- Holds one end of a conveyor roller where there is no side rail to carry it. Two lugs face each other across each roller.
- Datum: the roller's axis. The steel shelf that carries the lug lies 90 below it.
- The roller is 63.5 across, and pallets slide over its top.
- Its axle does not turn. The end is a sprung hexagon, 17.5 across flats, that reaches 12 past the roller's end.
- Load: up to 1.2 kN downward on each lug.
- The roller must come out while both lugs stay in place.
- 640 a year.

With 640 a year and one simple job, a flat plate cut by laser is enough. The laser also cuts the hexagonal hole, which would need broaching in a drilled part.

The hole is 17.8 across flats: 0.3 of play lets the sprung axle snap in and out, while the flats keep it from turning. The plate is 6 thick, so the 12 mm axle end passes right through. The axle rests on its lower flat, which is 17.5 / √3 = 10.1 wide, so the bearing pressure is 1200 / (10.1 x 6) = 20 MPa, which is little for steel.

I make it 40 wide, which leaves about 10 mm of steel on each side of the hole and a 40 mm foot to weld. It rises only 20 above the axis, nearly 12 below the top of the roller, so no pallet board can catch it. The two upper corners are rounded to 12.

CAD program (FreeCAD, mm):

```python
"""Roller lug."""

import math

import FreeCAD as App
import Part
from FreeCAD import Vector

FOOT_PLATE = 10
CONVEYING, ROLLER_D, AXLE_HEX = 457, 63.5, 17.5
ROLLER_Z = CONVEYING - ROLLER_D / 2
RAIL_LOW = 325
LUG_THICK = 6
SHELF_THICK = FOOT_PLATE


def hexagon(flats, start, end):
    r = flats / 2 / math.cos(math.pi / 6)
    corners = [Vector(r * math.cos(math.radians(a)), r * math.sin(math.radians(a)), start) for a in range(0, 360, 60)]
    return Part.Face(Part.makePolygon(corners + corners[:1])).extrude(Vector(0, 0, end - start))


def make_roller_lug():
    low = RAIL_LOW + SHELF_THICK - ROLLER_Z
    plate = Part.makeBox(40, 20 - low, LUG_THICK, Vector(-20, low, 0))
    corners = [
        e for e in plate.Edges
        if abs(e.CenterOfMass.y - 20) < 1e-6 and abs(e.CenterOfMass.z - LUG_THICK / 2) < 1e-6
    ]
    plate = plate.makeFillet(12, corners)
    return plate.cut(hexagon(AXLE_HEX + 0.3, 0, LUG_THICK))


result = make_roller_lug()
Part.show(result)
```
